In a robot's fork joints a flanged axle stub is bolted to the outside of each cheek. Once the bearings are set, a gap of a few tenths of a millimetre is left between flange and cheek. The fitter measures it with a feeler gauge, and we need something to fill it.

The flange is 146 mm across. Its 90 mm spigot passes into the cheek. Twelve M10 positions lie at 30° steps on a 122 mm circle: eight hold screws, and four are threads in the flange for jacking it off again. Jack screws must press on the cheek.

The filler is squeezed by the eight screws, gets damp and dusty at its rim, and must keep its thickness for years. About 2,400 a year, in whatever thicknesses the gaps ask for.

The gap differs from joint to joint, so the outline is fixed and the thickness is picked at assembly. A ring laser-cut from stainless 304 shim stock suits that: the stock comes in close thickness steps, 0.5 mm being the nominal one, and one cutting program serves them all. Stainless needs no paint or plating, which would change the thickness.

The ring is 146 mm across like the flange, so the whole face is supported and the screws cannot bend the flange. Its 91 mm hole clears the spigot by 0.5 mm all round, and the spigot alone does the centring.

All twelve positions get 11 mm holes. Eight let the screws through. The other four let the jack screws reach the cheek; without them the jacks would dent the thin ring.

The part in OpenSCAD (millimetres):

```openscad
// Pivot shim.

$fn = 192;

CLEARANCE = 11;  // ISO 273, M10

SPIGOT = 90;
FLANGE = 146;
SCREW_COUNT = 12;
SCREW_CIRCLE = 122;
SHIM_T = 0.5;

module holes(d, count, circle_d) {
    for (k = [0 : count - 1])
        rotate(360 * k / count)
            translate([circle_d / 2, 0])
                circle(d = d);
}

// It lies under a trunnion's flange, where a feeler gauge finds its thickness.
module shim() {
    linear_extrude(SHIM_T)
        difference() {
            circle(d = FLANGE);
            holes(CLEARANCE, SCREW_COUNT, SCREW_CIRCLE);
            circle(d = SPIGOT + 1);
        }
}

shim();
```
